Design the back wall of a monorail trolley's body. Two C-shaped steel plates wrap the rail; the wall joins them behind it and carries small equipment. Coordinates from the wheel's centre: y along the track, z up.

- The C plates' inner faces are at y = ±120. A foot plate's top is at z = -270.
- A gearbox stands over the wall, with its underside at z = -73.
- The rear trolley needs: a current collector on four M6 screws at y = 50 and 104, z = -126 and -214, adjustable by 1.5 mm each way; and an M32 conduit fitting at (-55, -130).
- The front trolley needs an M18 sensor at (48, -192).
- Both need an M6 earth screw at (-85, -215).
- An end stop may push one C plate along the track with 8 kN.
- 240 a year, half for each trolley.

The two trolleys ask for different holes, but none of them overlap. So one plate carries them all and the shop cuts 240 alike. The tightest bridge, between the sensor's hole and a collector hole, is still 8 mm wide.

The plate is S355, 240 x 175 x 8, and fills the space between the C plates from the foot up to z = -95. That leaves 22 mm under the gearbox. Welded to both C plates and the foot, it keeps them square; 8 kN along its 240 mm length, of which the holes take up to 50, would shear it with only 5 MPa. The 8 mm also give the M6 earth screw more than a diameter of thread.

Holes of 9 mm let the M6 collector screws shift by 1.5 mm each way. The conduit's hole is 32.5 and the sensor's 18.5. All are laser cut, the earth hole is tapped, and paint follows welding.

CAD program (OpenSCAD, mm):

```openscad
// Web, drawn flat: from the wheel's centre, x runs along the track (the brief's y) and y up (the brief's z); z is the thickness, from the rail's side outwards.

$fn = 96;

WHEEL_D = 160;
RAIL_H = 180;
RAIL_MID = -(WHEEL_D + RAIL_H) / 2;
CLIP_SCREW_Z = [-22, 22];
TROLLEY_HALF = 140;
C_T = 20;
BODY_HALF = TROLLEY_HALF - C_T;
BODY_GAP = 10;  // to the rail, above and below
FOOT_TOP = RAIL_MID - RAIL_H / 2 - BODY_GAP;
WEB_T = 8;
WEB_TOP = -95;
CONDUIT_HOLE = 32.5;
SENSOR_HOLE = 18.5;  // an M18 sensor
MARK_SENSOR_AT = [48, RAIL_MID + CLIP_SCREW_Z[0]];
WEB_EARTH_AT = [-85, -215];
BLOCK_Y = 77;
BLOCK_SCREWS = corners(27, 44);
BLOCK_SETTING_HOLE = 9;
BOX_AT = [5, -60];
ENTRY_AT = [-60, -70];
CONDUIT_AT = BOX_AT + ENTRY_AT;  // in line with the cable entry of a box behind the web; the conduit shuts in the unfused leads between them
eps = 0.1;

function corners(x, y) = [[-x, -y], [x, -y], [x, y], [-x, y]];

// Cutters for holes right through the web.
module holes(spots, d) {
    for (spot = spots)
        translate([spot[0], spot[1], -eps])
            cylinder(d = d, h = WEB_T + 2 * eps);
}

difference() {
    translate([-BODY_HALF, FOOT_TOP, 0])
        cube([2 * BODY_HALF, WEB_TOP - FOOT_TOP, WEB_T]);
    translate([BLOCK_Y, RAIL_MID, 0])
        holes(BLOCK_SCREWS, BLOCK_SETTING_HOLE);
    holes([CONDUIT_AT], CONDUIT_HOLE);
    holes([WEB_EARTH_AT], 6);
    holes([MARK_SENSOR_AT], SENSOR_HOLE);
}
```
